The horn passes a servo's torque to the user's bracket. Take the tip of the output spline as datum, heights along the axis.

The spline has 25 teeth, 5.8 mm over the tips and 5.25 at the roots, and is 4.1 mm long. An M3 screw with a head 5.6 across and 2.4 high goes into its end; the thread is 7.5 mm deep. The gearbox's crown, 12 mm across, lies 4.5 mm below the datum, and the horn must not touch it.

The bracket lies flat on the horn. It is centred on a ring 10 mm outside and 8 inside, and held by up to eight 2 mm tapping screws on a 15 mm circle. Nothing may be wider than 23 mm.

Torque reaches 1.27 N m at stall, and one screw alone may carry 55 N. There must be no play on the spline. Air 0 to 60 °C; 50,000 a year.

Fine spline teeth, eight holes and a ring on one disc call for injection moulding. I use unfilled PA6, which gives enough to be pressed on the spline without play: the socket is 0.03 mm tight on flanks and tips and free at the roots.

The torque puts 1.27 / 0.00276 = 460 N on the teeth. Over 25 flanks, 0.24 mm deep and about 3.2 mm long, that is 24 MPa, which nylon bears for short stalls. The spline's end meets the socket's floor, so 1.6 mm of nylon lies under the screw head and the hub stays 0.6 mm clear of the crown.

The disc is 20.8 mm across. Its web is 1.8 mm, stiffened by a rim and hollow below, so there is no thick section to sink. The holes are 1.6 mm pilots; 55 N on one 2 mm screw presses the web with 15 MPa. The rim is serrated, with four smooth lands.

The model, in CadQuery:

```python
"""Driven horn. z = 0 is the hub's end, 3.9 mm below the spline's tip; +z points to the bracket."""

from math import acos, cos, pi, radians, sin, tan
import cadquery as cq

INSIDE_R = 0.4

SPLINE, SPLINE_ANGLE, SPLINE_D, SPLINE_L = (0.22, 25), 30, 5.8, 3.9  # 25-tooth servo spline
HORN_D, HORN_H, HORN_WEB = 20.8, 5.5, 1.8
HORN_RIM_H, HORN_SKIRT_H, HORN_SKIRT_D, HORN_HOLLOW_D = 2.2, 1.1, 19.9, 18.2
SERRATIONS, SERRATION_DEPTH, LANDS, LAND_PITCHES = 60, 0.35, 4, 3
HORN_HOLES, HORN_HOLE_D, HORN_CIRCLE = 8, 1.6, 15  # pilots for a bracket's 2 mm tapping screws
RING_D, RING_BORE, RING_H = 10, 8, 1.1
HORN_HUB_D = 8.6
HORN_SCREW_HOLE_D = 3.2
SPLINE_PRESS, SPLINE_ROOT_PLAY, SPLINE_MINOR = 0.03, 0.02, 5.25


def above(z):
    return cq.Workplane("XY", origin=(0, 0, z))


def below(z):
    return cq.Workplane("YX", origin=(0, 0, z))


def polar(r, angle):
    return (r * cos(angle), r * sin(angle))


def spline_teeth(press=0, play=0):
    """The 25-tooth, 5.8 servo spline; with press on flanks and tips and play at the roots, its socket."""
    module, count = SPLINE
    angle, pitch_r, step = radians(SPLINE_ANGLE), module * count / 2, 2 * pi / count
    base_r, tip, root = pitch_r * cos(angle), (SPLINE_D - press) / 2, SPLINE_MINOR / 2 + play
    middle = (root + tip) / 2

    def half_tooth(r):
        roll = acos(base_r / r)
        return (module * pi / 2 - press) / (2 * pitch_r) + tan(angle) - angle - tan(roll) + roll

    outline = cq.Workplane("XY").moveTo(*polar(root, -half_tooth(root)))
    for k in range(count):
        turn = k * step
        # One tooth: a flank, the tip, the other flank and the floor of the gap
        outline = (
            outline
            .threePointArc(polar(middle, turn - half_tooth(middle)), polar(tip, turn - half_tooth(tip)))
            .threePointArc(polar(tip, turn), polar(tip, turn + half_tooth(tip)))
            .threePointArc(polar(middle, turn + half_tooth(middle)), polar(root, turn + half_tooth(root)))
            .threePointArc(polar(root, turn + step / 2), polar(root, turn + step - half_tooth(root)))
        )
    return outline.close()


def horn_disc():
    """The serrated disc with its skirt, holes, hub and ring."""
    tip, pitch = HORN_D / 2, 2 * pi / SERRATIONS
    grooves = SERRATIONS // LANDS - LAND_PITCHES
    half = LAND_PITCHES * pitch / 2
    ceiling = HORN_H - HORN_WEB

    outline = above(HORN_H - HORN_RIM_H).moveTo(*polar(tip, -half))
    for land in range(LANDS):
        middle = 2 * pi * land / LANDS
        outline = outline.threePointArc(polar(tip, middle), polar(tip, middle + half))
        for k in range(1, 2 * grooves + 1):
            outline = outline.lineTo(*polar(tip - SERRATION_DEPTH * (k % 2), middle + half + k * pitch / 2))

    disc = (
        outline.close().extrude(HORN_RIM_H)
        .union(below(HORN_H - HORN_RIM_H).circle(HORN_SKIRT_D / 2).extrude(HORN_SKIRT_H, taper=8))
        .cut(below(ceiling).circle(HORN_HOLLOW_D / 2).extrude(HORN_H))
        .union(below(ceiling).circle(HORN_HUB_D / 2).extrude(ceiling, taper=1))
    )
    disc = disc.edges(cq.selectors.BoxSelector((-1, -1, ceiling - 0.01), (1, 1, ceiling + 0.01))).fillet(INSIDE_R)
    disc = disc.union(above(HORN_H).circle(RING_D / 2).circle(RING_BORE / 2).extrude(RING_H))
    disc = disc.faces(">Z").edges(cq.selectors.RadiusNthSelector(-1)).fillet(0.25)
    holes = (
        cq.Workplane("XY")
        .polarArray(HORN_CIRCLE / 2, 0, 360, HORN_HOLES)
        .circle(HORN_HOLE_D / 2)
        .extrude(HORN_H + RING_H)
    )
    return disc.cut(holes)


# Socket for the 25-tooth, 5.8 servo spline, tight on flanks and tips
socket = spline_teeth(SPLINE_PRESS, SPLINE_ROOT_PLAY).extrude(SPLINE_L)
lead_in = cq.Workplane(obj=cq.Solid.makeCone(SPLINE_D / 2 + 0.1, SPLINE_MINOR / 2 - 0.1, 0.45))
screw_hole = cq.Workplane("XY").circle(HORN_SCREW_HOLE_D / 2).extrude(HORN_H + RING_H)

result = horn_disc().cut(socket).cut(lead_in).cut(screw_hole)
```
